- Holds one end of a server bezel in the server's ear until a thumb button draws it back 4.5 mm. It must snap in when the bezel is pushed on.
- Datum: x inward from the bezel's end, y from mid-height, z back toward the server.
- Ear: face up to 1 mm beyond x 0; slots 2 mm wide at y ±39, 6 deep, z 12.8 to 20.
- Frame plate: front face at z 18, cut away at x under 7.5 beyond |y| 37.5. The frame's rails, beyond |y| 37, start at x 17.
- Cap: end wall from x 0 to 1.5, slotted for the catches from z 12.9 back; side walls inside at |y| 40; floor at about z 11.3 at x 6, falling inward. Screw bosses 4.4 mm across at (4.8, ±33.5) and 2 mm pins at (4, ±26.5) stand up through the slider's plane.
- Button: flat bed at z 16.6, two 2.28 mm studs at (6, ±11).
- Lock bolt, in the plane z 16.6–17.8: two teeth 3 mm wide with tips at x 15.4, at y ±7 when locked, 8.5 mm higher in y when free. Its body starts at x 20.
- Loads: 50 N forward pull at each slot; locked, 100 N of thumb toward the teeth.
- 100,000 a year, indoors.

The 2 mm slots leave room for thin, strong catches, so this is 1.2 mm C45 sheet from a progressive die, hardened and blackened.

- Each catch reaches 4 mm beyond the end, so the 4.5 mm stroke clears it. Its holding face is square, and its ramp lies 33 degrees off the push.
- The neck is 2.6 mm high. With the ear 1 mm away: 50 × 9.7 / (1.2 × 2.6² / 6) = 360 MPa, against about 950 MPa yield.
- The flat middle bears on the frame plate, which takes the pull.
- Two heels, 4.8 mm wide at y ±7, end at x 15.2. They meet the locked teeth after 0.2 mm, and when free the teeth pass beside them.
- The back of each hook ends at x 2.6, so at full stroke it is still inside the plate's cut-away.
- The folds have a radius of 1.8 mm, 1.5 thicknesses, and cross the rolling direction so that they don't crack.

The part in FreeCAD (millimetres):

```python
"""Latch slider. Each catch has a ramp toward the server and a square holding face."""

import FreeCAD as App
import Part
from FreeCAD import Vector
from math import radians, sin, tan

GAP = 0.2
HEIGHT = 83
REAR = 20
PLATE = 2
SEAT = REAR - PLATE
WALL = 1.5
RIM_IN = HEIGHT / 2 - WALL
REACH, HOLD_Z = 4, 13  # the catches enter slots in the server's ear, which has its maker's own sizes
STEEL = 1.2
BEND_R = 1.8
SLIDER_Z = SEAT - GAP - STEEL
FLANGE_X, FLANGE_Y, FLANGE_Z = (7.2, 12.1), RIM_IN - 0.5, 11.6
BEND_Y = FLANGE_Y - STEEL - BEND_R
BEND_Z = SLIDER_Z - BEND_R
HOOK_X, HOOK_TOP, HOOK_TIP, HOOK_RAMP, RELIEF, RELIEF_W = 2.6, 19.8, 0.8, 33, 0.6, 1.5
SLIDER_X, WAIST_Y, ARM_X, ARM_Y = (2, 10.5), 18, 6, 25
HEEL_X, HEEL_Y, HEEL_W = 15.2, 7, 4.8  # two heels of the slider, one at each side of the thumb pad, meet the lock bolt
STUDS = [(6, 11), (6, -11)]
STUD_D = 2.2


def about_x(half):
    return half + [(x, -y, *r) for x, y, *r in reversed(half)]


def rounded(corners):
    """A face from corners (x, y) or (x, y, radius)."""
    spans = []
    for before, (x, y, *r), after in zip(corners[-1:] + corners[:-1], corners, corners[1:] + corners[:1]):
        corner = Vector(x, y, 0)
        if not r:
            spans.append([corner])
            continue
        radius = r[0]
        a = (Vector(before[0], before[1], 0) - corner).normalize()
        b = (Vector(after[0], after[1], 0) - corner).normalize()
        half = a.getAngle(b) / 2
        setback = radius / tan(half)
        middle = (a + b).normalize() * (radius / sin(half) - radius)
        spans.append([corner + a * setback, corner + middle, corner + b * setback])

    edges = []
    for span, after in zip(spans, spans[1:] + spans[:1]):
        if len(span) == 3:
            edges.append(Part.Arc(*span).toShape())
        edges.append(Part.LineSegment(span[-1], after[0]).toShape())
    return Part.Face(Part.Wire(edges))


SLIDER_BACK = [(SLIDER_X[0], ARM_Y, 1), (FLANGE_X[0], ARM_Y, 1.5), (FLANGE_X[0], BEND_Y)]
SLIDER_EDGE = [(SLIDER_X[1], HEEL_Y - HEEL_W / 2, 0.6), (HEEL_X, HEEL_Y - HEEL_W / 2, 0.6), (HEEL_X, HEEL_Y + HEEL_W / 2, 0.6), (SLIDER_X[1], HEEL_Y + HEEL_W / 2, 0.6),
               (SLIDER_X[1], WAIST_Y, 1), (FLANGE_X[1], WAIST_Y + 2, 1), (FLANGE_X[1], BEND_Y)]
CATCH = [(FLANGE_X[1], BEND_Z), (FLANGE_X[1], FLANGE_Z, 0.8), (ARM_X, FLANGE_Z, 1), (WALL + 0.5, HOLD_Z, 1), (-REACH, HOLD_Z, 0.6), (-REACH, HOLD_Z + HOOK_TIP, 0.6),
         ((HOOK_TOP - HOLD_Z - HOOK_TIP) * tan(radians(HOOK_RAMP)) - REACH, HOOK_TOP, 0.6), (HOOK_X, HOOK_TOP, 0.6), (HOOK_X, SEAT - RELIEF, 1),
         (FLANGE_X[0] - RELIEF_W, BEND_Z - RELIEF, 1), (FLANGE_X[0], BEND_Z - RELIEF, 0.5), (FLANGE_X[0], BEND_Z)]

catch = rounded(CATCH)
catch.rotate(Vector(0, 0, 0), Vector(1, 0, 0), 90)
catch.translate(Vector(0, -FLANGE_Y, 0))
catch = catch.extrude(Vector(0, STEEL, 0))

bend = Part.makePlane(FLANGE_X[1] - FLANGE_X[0], STEEL, Vector(FLANGE_X[0], -FLANGE_Y, BEND_Z))
bend = bend.revolve(Vector(0, -BEND_Y, BEND_Z), Vector(-1, 0, 0), 90)

plate = rounded(about_x(SLIDER_BACK + SLIDER_EDGE[::-1]))
plate.translate(Vector(0, 0, SLIDER_Z))
plate = plate.extrude(Vector(0, 0, STEEL))
for x, y in STUDS:
    plate = plate.cut(Part.makeCylinder(STUD_D / 2, STEEL + 2, Vector(x, y, SLIDER_Z - 1)))

flange = catch.fuse(bend)
result = plate.multiFuse([flange, flange.mirror(Vector(0, 0, 0), Vector(0, 1, 0))]).removeSplitter()
Part.show(result)
```
